- Purpose: locks a removable wing panel of an unmanned aircraft to its body.
- Datum: axis of a fixed aluminium tube, 32 mm outside with a 1.8 mm wall. The panel's own tube, 28 mm with a 2 mm wall, slides inside it.
- An M5 × 16 cap screw enters from straight above and passes through holes in both tubes. It is reached through a hole in the body shell.
- Shell inside: 24 mm above the axis over the screw, but only 22 mm at 20 mm aft of it; 22 mm below the axis.
- A rib face lies 11 mm outboard of the screw's centre.
- Load: about 300 N along the tube.
- The screw is undone in the field.
- Quantity: 40 a year.

The tube's 1.8 mm wall cannot hold a thread that is used in the field, so the block adds metal around it. It is a collar glued onto the tube with a flat seat on top for the screw head.

The shell sets the height. The seat is 21.5 mm above the axis, and the aft top corner is rounded to 8 mm because the shell drops there. Between seat and bore remain 5.4 mm, nearly seven turns of M5. The screw's tip ends 5.5 mm from the axis, so it passes right through the inner tube's wall.

The collar is 4.4 mm thick around a 32.2 mm bore and 14 mm long, clear of the rib by 4 mm. Its bond area is about 1,400 mm², so 300 N gives 0.2 MPa. It is milled from 6061, as bore and seat must be true to each other.

The model, in build123d:

```python
"""Lock block. The tube's axis is z, with the origin midway along the block; y points up and x aft.

Most of the sizes and holes below belong to other parts of the aircraft; the block itself is built at the end.
"""

import math
from build123d import *

NOSE_Z, RAKE = 1030, 1.5  # the chine plane starts at the nose and rises aft
CUTTER_R = 4.5  # inside corners of milled fittings
FIT = 0.2  # play of a bonded tube in its bore
PORT_D = 24
PAYLOAD_T = 6
PAYLOAD_GRID = 100
RAIL, RAIL_Y, RAIL_SCREW_Y = (12, 16, 300), 1410, (1430, 1690)  # the avionics deck unscrews from two rails
TANK = (330, 600, 136)
STRAP_Y = (-20, 200)
MOUNT_POST = (20, 114)
SEAM_GAP = 2
RIB_T = 6
CANARD_SEAM = 407
CANARD_DIHEDRAL = 1.1
CANARD_SLEEVE = dict(y=335, z=10.5, d=32, wall=1.8, joiner=28, inside=250, outside=196)
WING_SEAM = 1170
WING = [(0, 2790, 3450, 70, 42), (2430, 3020, 3450, 37, 23)]
MAIN_SLEEVE = dict(y=3020, z=14, d=80, wall=2.6, joiner=74, inside=400, outside=392)
REAR_SLEEVE = dict(y=3245, z=9, d=40, wall=1.7, joiner=36, inside=250, outside=392)
LOCK_X = 1145
EYE_AHEAD = 56
BLOCK_TOP = 48.2
CANARD_LOCK_X = 389
CANARD_BLOCK_TOP = 21.5
TAIL_Y, PEAK_Z, TAIL_SLOPE, TAIL_SPAN = 6130, 1943, 33.5, 1612
TAIL = [(0, 0, 480, 32, 32), (TAIL_SPAN, 0, 480, 32, 32)]
TAIL_SPAR = (25, 25, 2)
TAIL_SPAR_START = 24
TAIL_SCREWS = (85, 1570)
TAIL_PLUG = (160, 22)
FLAP = 688
FLAP_CHORD = 130
FLAP_R = 16
FLAP_SKIN = 1.5
FLAP_RIB_T = 5
SHAFT_D = 10
FLAP_PITCH = FLAP + RIB_T + 2.6  # bearing rib to bearing rib
AILERON_START = 720
RUDDER_START = 150
HORN = 46
SERVO_FLANGE = 14
SERVO_RIB = SERVO_FLANGE + RIB_T / 2
COVER = (-80, 90, 54)
COVER_T = 2
COVER_AHEAD = 130
COVER_SCREW_Y = 48
SET_SCREW_ANGLE = 36
AILERONS, RUDDERS = ([start + FLAP_PITCH / 2 + k * (FLAP_PITCH + RIB_T + 1) for k in (0, 1)] for start in (AILERON_START, RUDDER_START))
AILERON_RIBS = {f"{which} aileron {rib} rib": x + by for which, x in zip(("Inner", "Outer"), AILERONS)
                for rib, by in (("root", -FLAP_PITCH / 2), ("servo", SERVO_RIB), ("tip", FLAP_PITCH / 2))}
BOOM_X = 1380
BOOM_Z = 1000
BOOM_D = 80
BOOM_Y = (580, 6580)
NOSE_SCREWS = (600, 635, 670)
PYLON_Z = (53, 65)
BOOM_PORTS, BOOM_PORT_D = (2880, 2930, TAIL_Y + TAIL_PLUG[0]), 25  # cable holes
NOSE_SLEEVE = (8, 1.2)  # the nose screws clamp through these
CLAMP_SCREW_X = 54
CLAMP_EAR = 18
CLAMP_SLIT = 1
SADDLE_H = 48
POD_Y = (1870, 4520)
POD_H = 240
POD_SCREW_Y = 145
PLATE_T = 8
TIE_CIRCLE = 168
POD_SADDLE_Y = 52
POD_SADDLE_SCREW_X = 30
TIE_DRAW = 1  # the tie posts stop short, so that their screws clamp the saddles on the boom
MOTOR_BOLTS = 70
ESC_X = 61
ESC_SCREW_Y = 22
BOWS = {"Front": (2720, 665, 20), "Rear": (3800, 800, 16)}  # y, height, splay
BRACE_Z = (135, 195)
BRACE_FACE = {"Front": 1, "Rear": -1}
GEAR_HANGER_W = 44
GEAR_HANGER_T = 16
GEAR_SCREW_Y = 37
GEAR_BOLTS = [(y, z) for y in (-13, 13) for z in (-62, -22)]
AIR = Pos(0, 0, NOSE_Z) * Rot(RAKE, 0, 0)
CANARD_AT = AIR * Pos(CANARD_SEAM + SEAM_GAP, 0, 0) * Rot(0, -CANARD_DIHEDRAL, 0)
TAIL_AT = Pos(0, TAIL_Y, PEAK_Z) * Rot(0, TAIL_SLOPE, 0)
LENGTHWISE = Location(Plane.YZ)
PITCHES = {3: 0.5, 4: 0.7, 5: 0.8, 6: 1, 8: 1.25, 10: 1.5}
EDGE = 0.04  # leaves the leading edge a crisp parting line


def foil(u):
    """The aerofoil's height at the share u of its chord, 1 at its thickest; it runs on below zero at both ends."""
    if u < 0:
        return 3.24 * u / (2 * EDGE)
    if u > 1:
        return -1.71 * (u - 1) - 14 * (u - 1) ** 2
    return 3.24 * (math.sqrt(u + EDGE ** 2) - EDGE) * (1 - u) * (1 - 0.45 * u)


def station(rows, x):
    """Leading edge, trailing edge, height and depth of a straight-tapered panel at x."""
    (x0, *a), (x1, *b) = rows
    return [p + (q - p) * (x - x0) / (x1 - x0) for p, q in zip(a, b)]


def toward(at, along):
    return Location(Plane(at, z_dir=along))


def spot(at, *point):
    return (at * Pos(*point)).position


def ring(count, d, start=0):
    return [(d / 2 * math.cos(a), d / 2 * math.sin(a)) for a in (math.radians(start + 360 * k / count) for k in range(count))]


def window(x0, x1, y0, y1, radius):
    """A flat rectangle with round corners."""
    face = Face.make_rect(abs(x1 - x0), y1 - y0, Plane(((x0 + x1) / 2, (y0 + y1) / 2, 0)))
    return face.fillet_2d(radius, face.vertices()) if radius else face


def hole(at, along, d, depth, tap=False, sink=0):
    return dict(at=Vector(at), along=Vector(along).normalized(), d=d, depth=depth, tap=tap, sink=sink)


def bit(h):
    """The room of a plain, countersunk or tapped hole; a tap's core hole goes three pitches deeper."""
    d = h["d"]
    steps = [(h["sink"] / 2 + 2, -2), (d / 2, (h["sink"] - d) / 2)] if h["sink"] else [(d / 2, -4)]
    steps += [(d / 2, h["depth"])] + [((d - PITCHES[d]) / 2, h["depth"] + more) for more in ((0, 3 * PITCHES[d]) if h["tap"] else ())]
    outline = Wire.make_polygon([(r, 0, z) for r, z in [(0, steps[0][1]), *steps, (0, steps[-1][1])]])
    return Solid.revolve(Face(outline), 360, Axis.Z).moved(toward(h["at"], h["along"]) * Rot(0, 0, 37))


def drill(holes):
    for h in holes:
        add(bit(h), clean=False, mode=Mode.SUBTRACT)


def across(at, flip="x"):
    """The place of the twin on the right side, for a piece that is symmetric, or mirrored, along its own axis flip."""
    plane = Plane(at)
    origin, x, z = (Vector(-v.X, v.Y, v.Z) for v in (plane.origin, plane.x_dir, plane.z_dir))
    return Location(Plane(origin, -x if flip == "x" else x, -z if flip == "z" else z))


def both(places, flip="x"):
    return [*places, *(across(at, flip) for at in places)]


def gear_bolts(bow):
    """Where a bow's hanger is bolted to the side web: y and height above the floor."""
    y = BOWS[bow][0]
    return [(y + dy, round(spot(AIR, 0, y, 0).Z) + dz) for dy, dz in GEAR_BOLTS]


def round_hollows(face, radius):
    """The face with a cutter's radius in every inside corner of its outline."""
    inside = lambda v: sum(face.is_inside(Vector(v) + Vector(*p)) for p in ring(24, 1, 3)) > 12
    corners = [v for v in face.outer_wire().vertices() if inside(v)]
    return face.fillet_2d(radius, corners) if corners else face


NOSE_RIB_AT = CANARD_AT * Pos((BOOM_X - CANARD_SEAM - SEAM_GAP) / math.cos(math.radians(CANARD_DIHEDRAL)), 0, 0) * Rot(0, CANARD_DIHEDRAL, 0) * LENGTHWISE


def cover_seat(rows, x):
    """The middle of the face that a servo cover is screwed to, in the plane of the rib at x."""
    lead, trail, _, down = station(rows, x)
    y = rows[0][2] - FLAP_CHORD - COVER_AHEAD
    fore, aft = (down * foil((y + way * COVER[2] - lead) / (trail - lead)) for way in (-1, 1))
    return Pos(y, COVER_T - 0.5 - (fore + aft) / 2) * Rot(0, 0, math.degrees(math.atan((fore - aft) / (2 * COVER[2]))))


def cover_taps(seat):
    return [hole(spot(seat, y, 0, 0), Plane(seat).y_dir, 3, 7.5, tap=True) for y in (-COVER_SCREW_Y, COVER_SCREW_Y)]


TONGUE_TOP = TAIL_SPAR[1] / 2 - TAIL_SPAR[2]  # the screw draws a tongue against this wall of the spar
TONGUE_H = 2 * TONGUE_TOP - 0.4
FOOT = spot(TAIL_AT.inverse(), BOOM_X, TAIL_Y, BOOM_Z)  # the boom's axis as the tail panel sees it
SET_SCREW_WAY = Vector(0, -1, 0).rotate(Axis.Z, -SET_SCREW_ANGLE)  # in the horn rib, out through the slot


def hanger_drop(sleeve):
    return spot(AIR, 0, sleeve["y"], sleeve["z"]).Z - BOOM_Z - SADDLE_H


TIES = ring(4, TIE_CIRCLE, 45)
PLATE_UNDER = POD_H / 2 - PLATE_T
SADDLE_SCREWS = [(x, y) for x in (-POD_SADDLE_SCREW_X, POD_SADDLE_SCREW_X) for y in (-POD_SADDLE_Y, POD_SADDLE_Y)]
ESC_SCREWS = [(ESC_X, -ESC_SCREW_Y), (ESC_X, ESC_SCREW_Y)]
UP, DOWN, AFT, FORE = (0, 0, 1), (0, 0, -1), (0, 1, 0), (0, -1, 0)
SLEEVES = {"Main sleeve": (MAIN_SLEEVE, WING_SEAM - 1), "Rear sleeve": (REAR_SLEEVE, WING_SEAM - 1), "Canard sleeve": (CANARD_SLEEVE, CANARD_SEAM - 0.5)}
HANGERS = {"Main hanger": MAIN_SLEEVE, "Rear hanger": REAR_SLEEVE}


def through_wall(x, y, z, d, tap=False):
    """A radial hole in a tube that lies along z."""
    return hole((x, y, z), (-x, -y, 0), d, 4.5 if tap else 8 + d / 8, tap=tap)


def ear_holes(screw_x, depth, tap):
    return [hole((x, CLAMP_SLIT, 0), AFT, 6 if tap else 6.6, depth, tap=tap) for x in (-screw_x, screw_x)]


def end_taps(length, d, depth):
    return [hole((0, 0, 0), UP, d, depth, tap=True), hole((0, 0, length), DOWN, d, depth, tap=True)]


def boom_holes():
    r, along = BOOM_D / 2, lambda y: y - BOOM_Y[0]
    holes = [through_wall(0, way * r, along(y), NOSE_SLEEVE[0] + FIT) for y in NOSE_SCREWS for way in (1, -1)]
    holes += [through_wall(0, -r, along(y), BOOM_PORT_D) for y in BOOM_PORTS]
    for y in POD_Y:
        holes += [through_wall(0, way * r, along(y + dy), d) for way in (1, -1) for dy, d in ((0, BOOM_PORT_D), (-POD_SADDLE_Y, 6.1))]
        holes += [through_wall(hand * r, 0, along(y + way * POD_SCREW_Y), 3, tap=True) for hand in (1, -1) for way in (1, -1)]
    return holes


def boom_rib_holes():
    to_rib = NOSE_RIB_AT.inverse()
    ends = [[spot(to_rib, BOOM_X, y, BOOM_Z + PYLON_Z[1] + rise) for rise in (0, 1)] for y in NOSE_SCREWS]
    return [hole(a, b - a, 5, depth, tap=True) for (a, b), depth in zip(ends, (19, 17, 13))]


PIN_HOLE = hole((0, 0, FLAP_RIB_T / 2), DOWN, SHAFT_D + FIT, FLAP_RIB_T + 4)
HOLES = {
    "Payload plate": [hole((x * PAYLOAD_GRID, y * PAYLOAD_GRID, PAYLOAD_T / 2), DOWN, 6, PAYLOAD_T + 2, tap=True) for x in (-1.5, -0.5, 0.5, 1.5) for y in range(-2, 3)],
    "Main sleeve": [through_wall(0, MAIN_SLEEVE["d"] / 2, SLEEVES["Main sleeve"][1] + hand * LOCK_X, 8.3) for hand in (1, -1)],
    "Canard sleeve": [through_wall(0, CANARD_SLEEVE["d"] / 2, SLEEVES["Canard sleeve"][1] + hand * CANARD_LOCK_X, 5.3) for hand in (1, -1)],
    "Main joiner": [through_wall(0, MAIN_SLEEVE["joiner"] / 2, MAIN_SLEEVE["inside"] - WING_SEAM + LOCK_X, 8.3)],
    "Canard joiner": [through_wall(0, CANARD_SLEEVE["joiner"] / 2, CANARD_SLEEVE["inside"] - CANARD_SEAM + CANARD_LOCK_X, 5.3)],
    "Root block": [hole((0, BLOCK_TOP, 0), FORE, 8, 12, tap=True), hole((-EYE_AHEAD, BLOCK_TOP, 0), FORE, 10, 20, tap=True)],
    "Lock block": [hole((0, CANARD_BLOCK_TOP, 0), FORE, 5, 9, tap=True)],
    "Fuel tank": [hole((0, y, TANK[2] / 2), DOWN, PORT_D, 14) for y in STRAP_Y],
    "Mount post": end_taps(MOUNT_POST[1], 8, 26),
    "Boom rib": boom_rib_holes(),
    "Tail spar": [hole((0, TAIL_SPAR[1] / 2, x - TAIL_SPAR_START), FORE, 5.5, 5) for x in TAIL_SCREWS],
    "Peak joiner": [hole(spot(at, TAIL_SCREWS[0], TONGUE_TOP, 0), -Plane(at).y_dir, 5, TONGUE_H + 2, tap=True) for at in both([Rot(0, 0, -TAIL_SLOPE)], "z")],
    "Deck rail": [hole((0, RAIL[1] / 2, y - RAIL_Y), FORE, 4, 10, tap=True) for y in RAIL_SCREW_Y],
    **{name: cover_taps(cover_seat(WING, x)) for name, x in AILERON_RIBS.items() if "servo" in name},
    "Tail servo rib": cover_taps(cover_seat(TAIL, 0)),
    "Flap rib": [PIN_HOLE],
    "Horn rib": [PIN_HOLE, hole((0, -HORN, FLAP_RIB_T / 2), DOWN, 4, FLAP_RIB_T + 2, tap=True),
                 hole(SET_SCREW_WAY * (FLAP_R - FLAP_SKIN - 0.1), -SET_SCREW_WAY, 3, 11, tap=True)],
    "Boom": boom_holes(),
    "Boom cap": ear_holes(CLAMP_SCREW_X, CLAMP_EAR + 2, False),
    "Wing saddle": ear_holes(CLAMP_SCREW_X, SADDLE_H + 2, False),
    "Tail foot": ear_holes(CLAMP_SCREW_X, CLAMP_EAR + 8, True) + [hole((TONGUE_TOP - FOOT.Z, FOOT.X - TAIL_SCREWS[1], 0), (-1, 0, 0), 5, TONGUE_H + 2, tap=True)],
    **{name: [hole((0, -hanger_drop(sleeve), 0), AFT, 6, 17, tap=True)] for name, sleeve in HANGERS.items()},
    "Motor plate": [hole((*p, PLATE_T / 2), DOWN, d, PLATE_T + 3, sink=sink) for points, d, sink in
                    ((ring(4, MOTOR_BOLTS, 45), 6.6, 0), (TIES, 5.5, 0), (SADDLE_SCREWS + ESC_SCREWS, 5.5, 11.4)) for p in points],
    "Pod saddle": [hole((x, PLATE_UNDER, 0), FORE, 5, 12, tap=True) for x in (-POD_SADDLE_SCREW_X, POD_SADDLE_SCREW_X)] + [hole((0, BOOM_D / 2, 0), AFT, 6.1, 15)],
    "Tie post": end_taps(2 * PLATE_UNDER - TIE_DRAW, 5, 15),
    "Gear cap": ear_holes(GEAR_SCREW_Y, CLAMP_EAR + 2, False),
    **{f"{bow} gear hanger": ear_holes(GEAR_SCREW_Y, CLAMP_EAR + 8, True)
       + [hole((y - BOWS[bow][0], z - BOWS[bow][1], GEAR_HANGER_T / 2), DOWN, 6, GEAR_HANGER_T + 2, tap=True) for y, z in gear_bolts(bow)]
       + [hole((way * GEAR_HANGER_W / 2, z, 0), (-way, 0, 0), 6, 16, tap=True) for z in BRACE_Z] for bow, way in BRACE_FACE.items()},
}
name = "Lock block"
bore = CANARD_SLEEVE["d"]
top = CANARD_BLOCK_TOP
ahead = CANARD_SLEEVE["d"] / 2 + 4.5
thickness = 14
shoulder = 8

with BuildPart() as collar:
    with BuildSketch() as outline:
        Circle(bore / 2 + 4.5)
        add(window(-ahead, bore / 2 + 4.5, 0, top, 0))
        fillet(vertices().group_by(Axis.Y)[-1].sort_by(Axis.X)[-1], shoulder)
        fillet(vertices().group_by(Axis.Y)[-1].sort_by(Axis.X)[0], 3)
        Circle((bore + FIT) / 2, mode=Mode.SUBTRACT)
        add(round_hollows(outline.sketch.face(), CUTTER_R), mode=Mode.REPLACE)
    extrude(amount=thickness / 2, both=True)
    drill(HOLES[name])

result = collar.part
```
